- Carries a toy robot's 1.2 g head over its wheel, and ties it rigidly to the counterweight inside. It should look slim and weigh little.
- Datum: wheel axis X, wheel centre x = 0, z up, front toward -y.
- Wheel: 22.5 mm radius, sides at x = ±13.6. It must turn freely.
- Axle pin: x = -16.2 to -10, octagonal hole 4.7 mm across flats. The arm holds it from turning.
- Counterweight socket from x = -10: z = ±1.7, y = -2.35 to 1.55, ledges at x = 6.2, then z = ±2.35 up to x = 7.65.
- Head: sleeve underside at z = 28.0 with an octagonal hole 4.8 mm across flats. The face rests at z = 28.6. Its socket is x = ±1.35, y = ±2.35, with ledges at z = 34.8, then x = ±2.35 up to z = 36.0.
- Both joints lock for good. Play at the counterweight shows as a leaning head.
- Fingers press the head down, and lift the 30 g toy by it.
- 100 a year, no support to trim.

One bent bar, 1.8 by 4.5 mm, goes up beside the wheel, 45 degrees inward and level over the tread with 2.7 mm clear. Printed flat in PETG, its strands follow the bends. Stub and neck are octagons 4.5 mm across flats, flush with the bar's front: they lie on one flat, and their facets need no support.

Pressed down, the bar lands on the tread at about 1.6 N, and 1.6 × 17.1 / 2.43 mm³ is only 11 MPa. Sideways, about 3 N at the head bends it for good, which is the price of the slim section.

Both ends are forks with square barbs. The key's prongs are 1.15 mm thick and start 13.2 mm from the bar. They strain 1.5 × 1.15 × 0.55 / 9.55² = 1.0% going in, and stay bent 0.15 mm, so no play is left. The neck's prongs, 0.8 mm thick, reach 1.1%. Round ends to both slits spare the roots.

CAD program (CadQuery, mm):

```python
"""Arm. The bent arm with its key and neck. The origin is on the wheel's axis, in its centre plane."""

import math
import cadquery as cq

LEAD_IN = 0.4  # half the length of the stub's tapered end
ROOT_BLEND = 0.3  # at the foot of the arm's stub
BARB_LAND = 0.2  # the flat tip of every barb
BARB_RAMP = 30  # degrees, the lead-in of every barb
WHEEL_R = 22.5
HALF_W = 13.6  # from the wheel's centre plane to either side
ROOM_W = 22
WEIGHT_GAP = 1  # all round the weight
WEIGHT_W = ROOM_W - 2 * WEIGHT_GAP
BOSS_PROUD = 2.6
BOSS_END = HALF_W + BOSS_PROUD
PIN_L = BOSS_END - WEIGHT_W / 2
ARM_W = 4.5
ARM_T = 1.8  # pressed down, it lands on the tread unharmed; it yields to about 3 N sideways at the head
ARM_TIP = 0.9
ARM_KNEE_Z = 19.4
ARM_SLANT = 45
ARM_BEND_R = 6.5
ARM_OVER_TREAD = 2.7
NECK_FREE = 1
ARM_UNDER = WHEEL_R + ARM_OVER_TREAD
FORK_PLAY = 0.1  # a side; the prongs are splayed to take it up
FORK_SLIT = 0.9
FORK_CATCH = 0.4  # each barb
FORK_NOSE = 0.1  # relief inside each tip
LEDGE_PLAY = 0.15  # behind the barbs, so that they are sure to click
KEY_H = 3.2
KEY_W = 3.7  # off centre, so that the arm enters only opposite the weight
KEY_SOLID = 13.2  # from the bar to the prongs
KEY_REACH = 22.4  # from the bar to the ledges
KEY_PRELOAD = 0.15  # by which each prong stays bent, so that the head cannot lean in the key's play
NECK_FORK_W = 2.5
NECK_REACH = 6.2  # from the shoulder to the ledges; it leaves the socket a roof one line thick
HEAD_H = 9.1
HEAD_WALL = 0.6
SLEEVE_ROOM = HEAD_H - 2 * HEAD_WALL
EYE_Z = ARM_UNDER + ARM_T + NECK_FREE + HEAD_H / 2


def octagon(workplane, across):
    """The section of neck and stub."""
    flat = across / 2
    corner = flat * math.tan(math.radians(22.5))
    return workplane.polyline([(flat, -corner), (flat, corner), (corner, flat), (-corner, flat),
                               (-flat, corner), (-flat, -corner), (-corner, -flat), (corner, -flat)]).close()


def run(rise, angle):
    """The length of a ramp."""
    return rise / math.tan(math.radians(angle))


def fork(workplane, width, reach, solid=0, preload=0):
    """Two splayed prongs with square barbs along +X; the slit between them begins solid from the shoulder."""
    edge, slit, splay = width / 2, FORK_SLIT / 2, FORK_PLAY + preload
    pad, back = edge + splay, reach + LEDGE_PLAY
    tip = back + BARB_LAND + run(FORK_CATCH + preload, BARB_RAMP)
    prong = [(solid, slit), (back, slit + splay), (tip, slit + splay + FORK_NOSE), (tip, edge + FORK_PLAY),
             (back + BARB_LAND, pad + FORK_CATCH), (back, pad + FORK_CATCH), (back, pad), (solid, edge)]
    mirrored = [(x, -y) for x, y in reversed(prong)]
    return workplane.polyline(prong).close().polyline(mirrored).close()


upright_x, level_z, shoulder_z = -BOSS_END - ARM_T / 2, ARM_UNDER + ARM_T / 2, EYE_Z - SLEEVE_ROOM / 2
elbow_x = upright_x + (level_z - ARM_KNEE_Z) / math.tan(math.radians(ARM_SLANT))
neck_plane = cq.Plane(origin=(0, -ARM_W / 2, shoulder_z), xDir=(0, 0, 1), normal=(0, 1, 0))
neck_foot = (0, 0, ARM_UNDER)
flank = (-BOSS_END, 0, 0)

# Key, flush with the bar's front and trimmed to the stub's facets
key_front = (-BOSS_END, -ARM_W / 2, 0)
key = (
    cq.Workplane("XZ", origin=key_front)
    .rect(KEY_SOLID, KEY_H, centered=(False, True))
    .extrude(-KEY_W)
    .union(fork(cq.Workplane("XZ", origin=key_front), KEY_H, KEY_REACH, KEY_SOLID, KEY_PRELOAD).extrude(-KEY_W))
    .intersect(octagon(cq.Workplane("YZ", origin=flank), ARM_W).extrude(2 * KEY_REACH))
)

# Bar: upright, slanted, level
half_t = ARM_T / 2
mitre = half_t * math.tan(math.radians(ARM_SLANT / 2))
outer_knee, outer_elbow = (upright_x - half_t, ARM_KNEE_Z + mitre), (elbow_x - mitre, level_z + half_t)
inner_knee, inner_elbow = (upright_x + half_t, ARM_KNEE_Z - mitre), (elbow_x + mitre, level_z - half_t)
bar = (
    cq.Workplane("XZ", origin=(0, -ARM_W / 2, 0))
    .polyline([(upright_x - half_t, -ARM_W / 2), outer_knee, outer_elbow, (0, level_z + half_t),
               (0, level_z - half_t), inner_elbow, inner_knee, (upright_x + half_t, -ARM_W / 2)])
    .close()
    .extrude(-ARM_W)
)
for (x, z), radius in (
    (outer_knee, ARM_BEND_R + half_t),
    (outer_elbow, ARM_BEND_R + half_t),
    (inner_knee, ARM_BEND_R - half_t),
    (inner_elbow, ARM_BEND_R - half_t),
):
    bar = bar.edges(cq.selectors.NearestToPointSelector((x, 0, z))).fillet(radius)

# The neck's fork, trimmed to the neck's facets so that it passes the sleeve
arm = (
    fork(cq.Workplane(neck_plane), NECK_FORK_W, NECK_REACH)
    .extrude(ARM_W)
    .intersect(octagon(cq.Workplane("XY", origin=neck_foot), ARM_W).extrude(EYE_Z))
)
# Neck, whose top is the face's shoulder
arm = arm.union(octagon(cq.Workplane("XY", origin=neck_foot), ARM_W).extrude(shoulder_z - ARM_UNDER))
arm = arm.union(bar)
# Pointed lower end
arm = arm.union(
    cq.Workplane("YZ", origin=flank)
    .polyline([(-ARM_W / 2, -ARM_W / 2), (0, -ARM_W / 2 - ARM_TIP), (ARM_W / 2, -ARM_W / 2)])
    .close()
    .extrude(-ARM_T)
)
# Stub for the axle pin, with a blended foot and a tapered end, kept to the bar's width
stub_end = (-BOSS_END + PIN_L - 2 * LEAD_IN, 0, 0)
arm = (
    arm.union(octagon(cq.Workplane("YZ", origin=flank), ARM_W + 2 * ROOT_BLEND).extrude(ROOT_BLEND, taper=45))
    .union(octagon(cq.Workplane("YZ", origin=flank), ARM_W).extrude(PIN_L - 2 * LEAD_IN))
    .union(octagon(cq.Workplane("YZ", origin=stub_end), ARM_W).extrude(2 * LEAD_IN, taper=45))
    .intersect(cq.Workplane("XY").box(4 * EYE_Z, ARM_W, 4 * EYE_Z))
)
arm = arm.union(key)
# Round ends to both slits
arm = arm.cut(
    cq.Workplane("XZ", origin=(0, -ARM_W / 2, 0))
    .pushPoints([(KEY_SOLID - BOSS_END, 0), (0, shoulder_z)])
    .circle(FORK_SLIT / 2)
    .extrude(-ARM_W)
)

result = arm
```
